Design the top of an outrunner motor's spinning bell, which joins shaft, magnet ring and propeller on a quadcopter. Heights in mm from the motor's mounting face.

- Steel ring: bore 30.8, outside 33, upper end at 21.
- Fourteen magnets, 4.7 wide, stand evenly spaced against the ring's bore, with their tops at 19.5.
- The fixed stator inside is 28 across up to 19.5, and its coils reach 21.5.
- Shaft: a 5.03 seat from 23.5 to 28, above a 6.8 collar.
- The propeller's hub, 13.5 across, is clamped down at height 28 by a nut on the shaft.
- 21,500 rpm; 0.32 N m at peak. The ring must not slip round, even when the nut is tightened.
- Air must pass through to cool the coils.
- Quantity: 8,000 a year.

At 21,500 rpm the ring must run true to the shaft, so the spigot and the shaft bore are turned in one chucking. 7075-T6 keeps the spinning mass low. The windows and teeth are milled, and the cap is anodised.

A 30.87 mm spigot presses into the 30.8 mm ring. The nut's torque shouldn't hang on that press fit alone, so the spigot's lower 2 mm is cut into 14 teeth. Notches of 4.8 mm take the magnet tops, which set the spacing and, once bonded, key cap and ring together. The spigot's 29.4 mm bore passes the stator with 0.7 mm of gap.

The web starts at 23.5 mm, 2 mm above the coils, and thickens from 1.5 mm at the rim to 2.5 mm at the boss. Five spokes, 4.8 mm wide and each split by a 1.8 mm slot, leave the rest open to air. The nut squeezes the 13 mm boss between hub and collar.

The model, in build123d:

```python
"""Bell cap."""

from build123d import *

STATOR_H = 12
STATOR_Z = 7.5
BELL_D = 33
RING_BORE = 30.8
RING_Z = 4
RING_H = 17
RING_PRESS = 0.07
POLES = 14
MAGNET_W = 4.7
NOTCH_W, NOTCH_H = MAGNET_W + 0.1, 2  # the cap's teeth space the magnets, and key the cap to them and the ring
SEAM_Z, SPIGOT_Z, SPIGOT_BORE = RING_Z + RING_H, STATOR_Z + STATOR_H, 29.4
TEETH_Z = SPIGOT_Z - NOTCH_H
RIM_Z, RIM_BORE, WEB_Z, CROWN_Z, BOSS_Z, BOSS_D = 25, 30, 23.5, 26, 28, 13
SPOKES, SPOKE_W, SPOKE_SLOT_W, WINDOW_IN_R, WINDOW_OUT_R, WINDOW_R = 5, 4.8, 1.8, 7, 14.6, 1.3
SHAFT_D = 5
LEAD_IN = 0.3
UP = (Align.CENTER, Align.CENTER, Align.MIN)


def section(points):
    """Half of a round piece, as (radius, z)."""
    with BuildSketch(Plane.XZ) as sketch:
        Polygon(*points, align=None)
    return sketch.sketch


def bell_windows():
    """The windows between the spokes, and the slot that splits each spoke."""
    with BuildSketch() as windows:
        Circle(WINDOW_OUT_R)
        Circle(WINDOW_IN_R, mode=Mode.SUBTRACT)
        with PolarLocations(0, SPOKES):
            Rectangle(BELL_D, SPOKE_W, align=(Align.MIN, Align.CENTER), mode=Mode.SUBTRACT)
        fillet(windows.vertices(), WINDOW_R)
        with PolarLocations((WINDOW_IN_R + WINDOW_OUT_R) / 2, SPOKES):
            SlotOverall(WINDOW_OUT_R - WINDOW_IN_R, SPOKE_SLOT_W)
    return windows.sketch


bore, spigot, rim = SHAFT_D / 2, (RING_BORE + RING_PRESS) / 2, BELL_D / 2
with BuildPart() as cap:
    revolve(section([(bore + LEAD_IN, WEB_Z), (SPIGOT_BORE / 2, WEB_Z), (SPIGOT_BORE / 2, TEETH_Z), (spigot - LEAD_IN, TEETH_Z), (spigot, TEETH_Z + LEAD_IN),
                     (spigot, SEAM_Z), (rim - LEAD_IN, SEAM_Z), (rim, SEAM_Z + LEAD_IN), (rim, RIM_Z - LEAD_IN), (rim - LEAD_IN, RIM_Z), (RIM_BORE / 2, RIM_Z),
                     (BOSS_D / 2, CROWN_Z), (BOSS_D / 2, BOSS_Z), (bore, BOSS_Z), (bore, WEB_Z + LEAD_IN)]), Axis.Z)
    extrude(bell_windows(), BOSS_Z, mode=Mode.SUBTRACT)
    with Locations((0, 0, TEETH_Z)), PolarLocations(SPIGOT_BORE / 2, POLES):
        Box(NOTCH_W, NOTCH_W, NOTCH_H, align=UP, mode=Mode.SUBTRACT)

result = cap.part
```
